A drone's front leg bolts to the front of a 3 mm bulkhead. In a hard landing the pull of its bolt heads would bend the sheet. This part lies on the back, under the heads, and spreads their pull to the bulkhead's bent edges.

Datum: the bulkhead's centre line; x outward, y up.

- Three M8 bolts: (565, 38), (454, 161), (343, 283).
- Pull at the lowest bolt: 2.1 kN square to the sheet. The highest is pushed with 1.4 kN.
- The side flange bends toward this part. Its bend starts on the line from (595, 47) to (361, 345).
- The foot flange bends away, starting at y = 17.
- A window's edge runs from (440, 85) to (120, 540) and stays free.
- The part must stay in place while the bolts are out.
- The left side needs its mirror image; 40 a year in all.

Stiffness square to the sheet is what counts, and it grows with the cube of thickness. A 5 mm plate of 6061-T6 is (5/3)³ = 4.6 times as stiff in bending as the 3 mm bulkhead in front of it. It is laser-cut and stays flat. Turned over, the same piece serves the other side.

The outer edge follows the side bend with a 1 mm gap, so the plate hands its load over right beside the flange without riding up on the radius. The lower edge goes down to y = 22, just above the foot bend, because the largest pull is at the bolt at y = 38. From there the plate runs as a band along the three bolts, with its inner edge outside the window.

Three 3.3 mm rivet holes, two near the top and one at the foot, keep it on the bulkhead when the leg is off. The bolt holes are 8.5 mm.

The model, in CadQuery:

```python
"""Leg doubler."""

import math
import cadquery as cq

nose_y, nose_z, pod_pitch = -1310, 132, 18
pod_length, corner_station, pod_half_width = 3775, 1040, 635
apex_station, apex_height = 1575, 610
skin_t = 0.5
strip_t = 1.5
web_t = 3
rivet_hole = 3.3
clearance = {3: 3.4, 3.5: 3.8, 4: 4.5, 5: 5.5, 6: 6.6, 8: 8.5, 12: 12.5}  # holes for screws
leg_below = 17  # leg_below: from the belly to the tube's end
front_leg_x = (600, 1045)
spigot_flat = 14
front_spigot_bolts = (70, 235, 400)
leg_doubler_t, leg_doubler_gap, leg_doubler_edge, leg_doubler_corners = 5, 1, (47, 345), [(310, 295), (470, 100), (490, 22), (570, 22)]
leg_doubler_rivet_points = [(364, 322), (405, 268), (505, 32)]
front_web_back = 13


def tan(degrees):
    return math.tan(math.radians(degrees))


def offset(plane, distance):
    return cq.Plane(plane.origin + plane.zDir * distance, plane.xDir, plane.zDir)


def facet(a, b, c):
    return cq.Plane(a, b - a, (b - a).cross(c - a))


def pierce(point, way, plane):
    """Where a line meets a plane."""
    return point + way * ((plane.origin - point).dot(plane.zDir) / way.dot(plane.zDir))


pitch = math.radians(pod_pitch)
POD = cq.Plane((0, nose_y, nose_z), (1, 0, 0), (0, -math.sin(pitch), math.cos(pitch)))
tail, apex, corner = (POD.toWorldCoords(p) for p in (
    (0, pod_length, 0), (0, apex_station, apex_height), (pod_half_width, corner_station, 0)))
SIDE = facet(corner, tail, apex)
strip_depth = skin_t + strip_t
SHOULDER = facet(cq.Vector(0, corner.y, corner.z), corner, apex)
FRONT_WEB = offset(SHOULDER, -front_web_back - web_t)


def web_point(web, x, level, z=0):
    """The point of a bulkhead at that x which lies in the plane `level`."""
    return pierce(web.toWorldCoords((x, 0, z)), web.yDir, level)


def leg_bolt_points(web, offset, xs, bolts):
    """Where the bolts of a leg go through its bulkhead. The leg lies `offset` from the sheet's back."""
    top, foot = web_point(web, xs[0], POD, offset), web_point(web, xs[1], cq.Plane.XY(), offset)
    up = (top - foot).normalized()
    points = [web.toLocalCoords(top + up * (z - leg_below)) for z in bolts]
    return [(point.x, point.y) for point in points]


def bend_line(place, wall, t, way):
    """Where a sheet must start to bend up (way 1) or down (-1) to lie against `wall`, and by how much."""
    point = place.toLocalCoords(wall.origin)
    normal = place.toLocalCoords(wall.origin + wall.zDir) - point
    slope, angle = math.hypot(normal.x, normal.y), math.degrees(math.acos(-way * normal.z))
    distance = (normal.dot(point) - normal.z * t * (way < 0)) / slope - 2 * t * tan(angle / 2)
    return normal.x / slope, normal.y / slope, distance, way * angle


x, y, distance, _ = bend_line(FRONT_WEB, offset(SIDE, -strip_depth), web_t, -1)
edge = [((distance - leg_doubler_gap - y * height) / x, height) for height in leg_doubler_edge]
outline = edge + leg_doubler_corners
bolt_points = leg_bolt_points(FRONT_WEB, web_t + spigot_flat, front_leg_x, front_spigot_bolts)

plan = cq.Sketch().polygon(outline + outline[:1]).vertices().fillet(4).reset()

result = (
    cq.Workplane("XY")
    .placeSketch(plan)
    .extrude(leg_doubler_t)
    .faces(">Z")
    .workplane(origin=(0, 0, 0))
    .pushPoints(bolt_points)
    .hole(clearance[8])
    .pushPoints(leg_doubler_rivet_points)
    .hole(rivet_hole)
)
```
